- Bottom plate of the left-hand machine tower on a gait trainer; it passes the tower's weight to a foot. 20 a year.
- Datum: the tower's inner front corner; x outward, y rearward. Underside 25 mm above the ground.
- Inner wall: x 0 to 10. Cover panels: outside x 273, before y 2 and behind y 543.
- A bulkhead stands on it at y 298 to 304, and corner posts at x 238 to 273.
- A base beam fills the front inner corner, to x 115 and y 295.
- A belt gearbox hangs at x 23 to 127, y 371 to 499, its underside 36 mm above the ground. It moves a few millimetres on rubber.
- Foot: M10 stud at (170, 350), about 4000 N.
- Four M10 cable bars, at (64, 535), (184, 535), (238, 350) and (238, 250).

Wall, bulkhead and posts are all welded to this plate, so it is S235, laser-cut to its full outline, then drilled and tapped in a jig.

It is 10 mm thick. The foot stands 46 mm behind the bulkhead: 4000 N x 0.046 = 184 N m. Counting only 150 mm of width, that is 74 MPa. The same thickness gives the M10 foot stud and cable bars a full diameter of thread, with no nuts underneath.

Two cut-outs shape the inner edge. The front one runs to x 118 and y 298, 3 mm clear of the beam. The rear one, to x 132 and y 367 to 503, leaves the gearbox at least 4 mm all round. Without it the gearbox would have 1 mm above a 10 mm plate and would knock as it moves on its rubber. Between the cut-outs the plate keeps its full width, just where the foot and the bulkhead load it.

The part in FreeCAD (millimetres):

```python
"""Left tower floor, drawn with x outward and then mirrored: in the result outward is -x. Its underside is z = 0."""

import FreeCAD as App
import Part
from FreeCAD import Vector

Z = Vector(0, 0, 1)


def grid(us, vs):
    return [(u, v) for u in us for v in vs]


def both(offset, middle=0):
    return (middle - offset, middle + offset)


BEAM_X = (405, 495)
DRIVE_Y = 435
TOWER_X = 380
TOWER_W = 275
TOWER_D = 545
WALL_T = 10
FLOOR_T = 10
PANEL_T = 2
BULKHEAD_Y = 298
PAD_AT = (170, 350)
BAY_X = 124
TRUNK_X = 60
LACING_BARS = grid(both(TRUNK_X, BAY_X), [535]) + grid([238], (350, 250))


def on_z(z, points):
    return [Vector(u, v, z) for u, v in points]


def span(us, vs):
    """A rectangle between two pairs of limits."""
    return Part.makePlane(us[1] - us[0], vs[1] - vs[0], Vector(us[0], vs[0], 0))


def drill(shape, points, face, d, depth):
    """Holes into the face that looks along face; a thread is drawn at its major diameter."""
    return shape.cut([Part.makeCylinder(d / 2, depth, point, -face) for point in points])


def make_right_tower_floor(notch=(90, 15)):
    outline = span((WALL_T, TOWER_W - PANEL_T), (PANEL_T, TOWER_D - PANEL_T))
    outline = outline.cut(span((0, BEAM_X[1] + 3 - TOWER_X), (0, BULKHEAD_Y)))
    outline = outline.cut(span((0, notch[0]), both(notch[1], DRIVE_Y)))
    floor = outline.Faces[0].extrude(Z * FLOOR_T)
    return drill(floor, on_z(0, [PAD_AT] + LACING_BARS), -Z, 10, FLOOR_T)


part = make_right_tower_floor((132, 68))

result = part.mirror(Vector(0, 0, 0), Vector(1, 0, 0))
Part.show(result)
```
